- Four keys for setting a stage light outdoors; the same part keeps jets of water out round keys and display (IP65).
- Datum: inside face of the cover, at the panel's centre; z inwards.
- Cover: 3 mm thick. Holes of 10 mm at x = ±7.5 and ±22.5, y = −12.5; display opening 52 x 20 at (0, 9). Posts of 8 mm at (±40, ±16).
- A clear polycarbonate pane is fixed at the four posts, at z = 2.9 to 6.4, with a 6 mm hole behind each key. Ribs 3 mm wide and 10 mm deep run along its inner face at y = ±21.5 and −3.5. Water may reach its face in the display opening, but must get no further.
- Switches: tips at z = 9.5, travel 0.25 mm, with their own return spring. They must not be pressed at rest.
- Used with gloves, in the dark.
- 10,000 a year.

One silicone mat can be key, spring and seal together. It is compression moulded, 67 x 47 mm, and fits between the posts with 2.5 mm to spare at each side.

The web is 0.8 mm thick, so a key moves in easily. Narrow beads run round the display and round the row of keys on both faces, 0.8 mm high towards the cover and 2.1 mm towards the pane. Free, the stack is 3.7 mm high; the 2.9 mm gap squeezes it by 0.8 mm. Even narrow beads need some 200 N for that: 275 mm of them at about 0.7 N per mm, in silicone of 50 Shore A. A plain 3.5 mm pane would bend away between the posts and lose most of the squeeze at its middle. The pane's ribs, one behind each long bead, keep the bend under 0.2 mm. Water in the display opening meets a closed loop on either side of the mat.

The keys are 9 mm across, with 0.5 mm of room in their holes, and stand 2.6 mm proud of the cover to be found by touch. Behind each, a 4.5 mm plunger passes the pane and stops 0.4 mm short of its switch. The parting line lies at the web's edge, so flash stays off the beads.

CAD program (FreeCAD, mm):

```python
"""Keypad. Four keys on a thin web, with narrow beads toward cover and pane, drawn unsqueezed.

The origin is at the panel's centre, on the web's face toward the cover; when fitted, this lies 0.4 mm
inside the cover's inner face, the brief's datum. z points inwards, as in the brief.
"""

import math

import FreeCAD as App
import Part
from FreeCAD import Vector

COVER_H = 24
COVER_T = 3
COVER_POST_Z = -2
PANEL_W = 63
PANEL_BARS = (-21.5, -3.5, 21.5)
WEB_T, COVER_BEAD, PANE_BEAD, BEAD_SQUEEZE = 0.8, 0.8, 2.1, 0.4
DISPLAY, DISPLAY_Y = (52, 20), 9
KEYS, KEY_D, PLUNGER_D = [(15 * (k - 1.5), -12.5) for k in range(4)], 9, 4.5
SWITCH_H = 9.5
KEY_GAP = 0.4
INSIDE_Z = COVER_T - COVER_H
MAT_Z = INSIDE_Z + COVER_BEAD - BEAD_SQUEEZE


def posts(places, d, z0, z1, draft=2):
    """Round posts of diameter d at z0 that narrow toward z1."""
    height = abs(z1 - z0)
    end_radius = d / 2 - height * math.tan(math.radians(draft))
    axis = Vector(0, 0, z1 - z0)
    return [Part.makeCone(d / 2, end_radius, height, Vector(x, y, z0), axis) for x, y in places]


def rounded(width, height, radius, y=0, z=0):
    """A rectangle with round corners, centred at height y."""
    dx, dy = width / 2 - radius, height / 2 - radius
    centres = [(dx, y + dy), (-dx, y + dy), (-dx, y - dy), (dx, y - dy)]
    arcs = [
        Part.makeCircle(radius, Vector(cx, cy, z), Vector(0, 0, 1), 90 * k, 90 * (k + 1))
        for k, (cx, cy) in enumerate(centres)
    ]
    edges = []
    for arc, following in zip(arcs, arcs[1:] + arcs[:1]):
        start = arc.valueAt(arc.LastParameter)
        end = following.valueAt(following.FirstParameter)
        edges += [arc, Part.makeLine(start, end)]
    return Part.Wire(edges)


def tapered(width, height, radius, y, z0, z1, draft):
    """A rounded block, drawn at z0, that narrows toward z1, or widens with a negative draft."""
    inset = abs(z1 - z0) * math.tan(math.radians(draft))
    start = rounded(width, height, radius, y, z0)
    end = rounded(width - 2 * inset, height - 2 * inset, radius - inset, y, z1)
    return Part.makeLoft([start, end], True, True)


def lattice(z0, z1, width, bar, draft=17):
    """Bars round the display and round the keys, that narrow from z0 toward z1."""
    bars = tapered(width + bar, 2 * PANEL_BARS[-1] + bar, 3.5 + bar / 2, 0, z0, z1, draft)
    for low, high in zip(PANEL_BARS, PANEL_BARS[1:]):
        window = tapered(
            width - bar, high - low - bar, 3.5 - bar / 2, (low + high) / 2, z0, z1, -draft
        )
        bars = bars.cut(window)
    return bars


web = Part.Face(rounded(PANEL_W + 4, 2 * PANEL_BARS[-1] + 4, 5)).extrude(Vector(0, 0, WEB_T))
display = Part.Face(rounded(*DISPLAY, 2, DISPLAY_Y)).extrude(Vector(0, 0, WEB_T))

key_z = -COVER_T - 3
plunger_z = COVER_POST_Z - SWITCH_H - KEY_GAP - MAT_Z

body = web.cut(display).fuse(
    [
        lattice(0, -COVER_BEAD, PANEL_W, 1.1),
        lattice(WEB_T, WEB_T + PANE_BEAD, PANEL_W, 2.3),
    ]
    + posts(KEYS, KEY_D, 0, key_z)
    + posts(KEYS, PLUNGER_D, WEB_T, plunger_z)
).removeSplitter()

key_rims = [edge for edge in body.Edges if edge.BoundBox.ZMax < key_z + 0.1]
result = body.makeFillet(1, key_rims)
Part.show(result)
```
